- Closes a robot's tower from below, above an open scan slot, and carries the laser scanner and its hood.
- Datum: x from the centre; y ahead of the tower tubes' front faces; z up from the tower's lower edge.
- Tubes: x ±80 to ±110, 60 deep, with M5 threads in their front faces at x ±95, z 14. Foot brackets inside them reach y 22. Cables rise between them.
- Front cover: inner face at y 141, screws at x ±139, z 44, in upright slots.
- Side covers: inner faces at x ±153, screws at y 116, z 14, in upright slots. The slot below runs back to y -29.
- Wall behind the slot: reaches up to z 0. Its front face lies at y 85 between x ±28, and runs back from there to x ±153, y -29.
- Scanner: body 50 square, centred at y 152, passes down through. Its bracket screws on at x ±15, y 101.
- Hood: screws at x ±68, y 128. Its front edge lies at y 190.
- Loads: 100 N down on the hood, or back on the scanner.
- 100 a year, seen only from below.

Everything here hangs on one level plate with edges turned up to its neighbours, so it is laser cut and folded from 1.9 mm 5052 and painted.

Two tabs, 28 wide, bolt to the fronts of the tubes and hold the plate's rear. Two taller flanges at the front take the front cover's screws at z 44, and one on each side takes the side cover's. All these flanges point up, which keeps the scan slot below free.

The tabs alone would fold under the 100 N hand: at the hood's front edge it makes 19 N m, or about 560 MPa in their two bends, and 5052-H32 yields at 193. But the plate lies on the wall behind the slot, which keeps it from sinking, also while the front cover is off. Over that wall's front, at y 85, the hand makes 10.5 N m, or about 130 MPa even if only the 136 mm between the hood's screws take it. The tabs then only hold the plate's rear down, with 124 N between them.

A notch 56 wide gives the scanner's body 3 mm on each side and behind. The back is cut away between the tubes for cables and foot brackets, but only behind the wall that closes the slot. Beside the tubes, strips run on to y -50, past the end of the slot, so that no gap shows from below.

Hood and scanner bracket screw into clinch nuts, so that nobody has to hold a loose nut in the scan slot. How far the thin plate gives under the 100 N hand is to be tested.

CAD program (CadQuery, mm):

```python
"""Tower floor. Here y runs backward: the tubes' front faces lie at y -30, and the tower's lower edge at z 367."""

import cadquery as cq

ALU = 1.9
ALU_R = 2
CLEAR = {3: 3.4, 4: 4.5, 5: 5.5, 6: 6.6, 8: 9, 10: 10.5}
CLINCH_HOLE = {4: 5.4, 5: 6.4}
HALF_WIDTH, SIDE_T = 158, 5
INNER_X = HALF_WIDTH - SIDE_T
TOWER_Y = -15
HALF_DEPTH = 158
FRONT_Y = TOWER_Y - HALF_DEPTH
SILL_Z = 367
SILL_SCREW = (-146, 381)
FRONT_SCREW_X, FRONT_SCREW_Z = 139, 411
SCANNER_Y = -182
SCANNER_BODY = 50
HOOD_SCREW = (68, -158)
SCANNER_FOOT_SCREW = (15, -131)
UPRIGHT_X = 95
UPRIGHT_D = 60
TAB_H = 28
TAB_W = 28
TAB_SCREW = 14
SIDES = (1, -1)


def both(half):
    """A whole outline from its half at +x."""
    return [*half, *[(-x, y) for x, y in reversed(half)]]


def add_flange(body, corner, out, rise, width, height, t=ALU, r=ALU_R):
    """Adds a square flange, with round-ended reliefs, to the body. corner: the middle of its outer corner line."""
    notch = (
        cq.Workplane(cq.Plane(corner, out, rise))
        .rect(2 * (r + t), width + 2 * t)
        .extrude(t)
        .pushPoints([(0, (width + t) / 2), (0, -(width + t) / 2)])
        .slot2D(2 * (r + 2.5 * t), t)
        .extrude(t)
    )
    across = cq.Plane(corner, out, cq.Vector(out).cross(cq.Vector(rise)))
    flange = (
        cq.Workplane(across)
        .moveTo(-r - 2 * t, 0)
        .lineTo(-r - t, 0)
        .tangentArcPoint((0, r + t), relative=False)
        .lineTo(0, height)
        .lineTo(-t, height)
        .lineTo(-t, r + t)
        .tangentArcPoint((-r - t, t), relative=False)
        .lineTo(-r - 2 * t, t)
        .close()
        .extrude(width / 2, both=True)
    )
    return body.cut(notch).union(flange)


def add_holes(body, d, points, along, reach=6):
    """Adds holes through the one wall that each point lies on."""
    for p in points:
        body = body.cut(cq.Workplane(cq.Plane(p, normal=along)).circle(d / 2).extrude(reach, both=True))
    return body


front, back = FRONT_Y + ALU, -UPRIGHT_D / 2
notch, inner, outer = SCANNER_BODY / 2 + 3, UPRIGHT_X - TAB_W / 2, UPRIGHT_X + TAB_W / 2 + ALU
half = [(notch, SCANNER_Y + notch), (notch, front), (147, front), (147, front + 8), (INNER_X, front + 8), (INNER_X, 20),
        (outer, 20), (outer, back), (inner, back), (inner, -58), (50, -86)]
floor = cq.Workplane("XY").workplane(offset=SILL_Z).polyline(both(half)).close().extrude(ALU)
for s in SIDES:
    floor = add_flange(floor, (s * 136, front, SILL_Z), (0, -1, 0), (0, 0, 1), 22, FRONT_SCREW_Z + 10 - SILL_Z)
    floor = add_flange(floor, (s * INNER_X, SILL_SCREW[0], SILL_Z), (s, 0, 0), (0, 0, 1),
                       2 * (SILL_SCREW[0] - front - 8), TAB_H)
    floor = add_flange(floor, (s * UPRIGHT_X, back, SILL_Z), (0, 1, 0), (0, 0, 1), TAB_W, TAB_H)
    floor = add_holes(floor, CLINCH_HOLE[4], [(s * FRONT_SCREW_X, front, FRONT_SCREW_Z)], (0, 1, 0))
    floor = add_holes(floor, CLINCH_HOLE[4], [(s * INNER_X, *SILL_SCREW)], (1, 0, 0))
    floor = add_holes(floor, CLEAR[5], [(s * UPRIGHT_X, back, SILL_Z + TAB_SCREW)], (0, 1, 0))
floor = add_holes(floor, CLINCH_HOLE[4], [(x, y, SILL_Z) for x, y in both([HOOD_SCREW, SCANNER_FOOT_SCREW])], (0, 0, 1))

result = floor
```
